Two neighbouring AA cells in a toy's battery box are joined in series by this piece, which stands against the box's end wall. The cells' axes are 14.8 mm apart and 7.3 mm above the floor of the box. Between a rib and the side wall there is 29 mm of width. Moulded keepers leave a gap of 1 mm in front of the end wall. Midway between the cells the 1.6 mm floor has a slot of 1 x 9.4 mm, open underneath. A coil spring will be soldered on for one cell's minus pole. The current is 0.5 A running and 1.3 A when the motor stalls. The piece must go in by hand without tools and stay in when cells are changed or the toy is dropped. 200,000 a year.

A flat blank is the cheapest contact, so it should hold itself without bending or screws. I stamp it from 0.4 mm spring steel, 28.4 mm wide to cover both cells and 14.6 mm high. Two prongs pass through the floor's slot and catch beneath it with 0.6 mm barbs. The barbs span 10.2 mm, so each prong must spring in by 0.4 mm to pass the 9.4 mm slot. A short prong would take a set. I cut slits up into the plate, so each 0.8 mm prong bends over 12.6 mm. The strain is then 1.5 x 0.8 x 0.4/12.6² = 0.3%, or about 620 MPa, which hardened spring steel recovers from. The barbs sit 0.2 mm below the floor, so they snap out reliably. A 3.5 mm tab with a 1.2 mm hole stands between the prongs. Corners are rounded by 0.2 mm. The spring is 5.4 mm across and sits on its cell's axis, 7.4 mm from the plate's middle, so its end coil reaches 0.6 mm over the slit beside a prong. I have it soldered only on the half of that coil away from the prong, at least 2.1 mm from the slit, as solder in the slit would lock the prong. The model's notes say so too.

The part in OpenSCAD (millimetres):

```openscad
// Bridge contact.
//
// The origin is midway between the cells' axes, 7.3 mm above the box's floor, on the face that stands against the end wall.
// Y points up from the floor, Z toward the cells.
// Solder the cell's spring only on the half of its end coil away from the prongs: solder in a slit would lock the prong.

$fn = 96;
eps = 0.01;

CELL_PITCH = 14.8;
CONTACT_T = 0.4;
CONTACT_W = 13.6;
CONTACT_H = 14.6;
CONTACT_TAB = [3.5, 6.5];
CONTACT_CORNER = 0.2;
BOX_WALL = 1.6;
BARB = 0.6;
PRONG_X = 4.5;
PRONG_W = 0.8;
PRONG_ROOT = 3.5;

function mirrored(corners) = [
    each corners,
    for (i = [len(corners) - 1 : -1 : 0]) [-corners[i].x, corners[i].y]
];

// Rounds all corners, outer ones first, then inner ones.
module fillet(r) {
    offset(r = -r) offset(delta = r)
        offset(r = r) offset(delta = -r)
            children();
}

// Outline and hole of a contact; two sprung prongs beside its tab catch under the box's floor.
module contact_flat(width, d = 1.2) {
    edge = -CONTACT_H / 2;
    half = CONTACT_TAB[0] / 2;
    catch = edge - BOX_WALL - 0.2;
    end = edge - CONTACT_TAB[1];
    strip = PRONG_X - 2 * PRONG_W;
    inner = PRONG_X - PRONG_W;
    outer = PRONG_X + PRONG_W;
    tip = catch - 2.4;
    prong = [
        [inner, PRONG_ROOT],
        [inner, tip],
        [PRONG_X - 0.1, tip],
        [PRONG_X + BARB, catch - 0.5],
        [PRONG_X + BARB, catch],
        [PRONG_X, catch],
        [PRONG_X, PRONG_ROOT]
    ];
    corners = mirrored([
        [half, end],
        [half, edge],
        [strip, edge],
        [strip, PRONG_ROOT],
        each prong,
        [outer, PRONG_ROOT],
        [outer, edge],
        [width / 2, edge],
        [width / 2, -edge]
    ]);

    difference() {
        fillet(CONTACT_CORNER) polygon(corners);
        translate([0, end + half]) circle(d = d);
    }
}

module contact(width) {
    linear_extrude(height = CONTACT_T) contact_flat(width);
}

contact(CONTACT_W + CELL_PITCH);
```
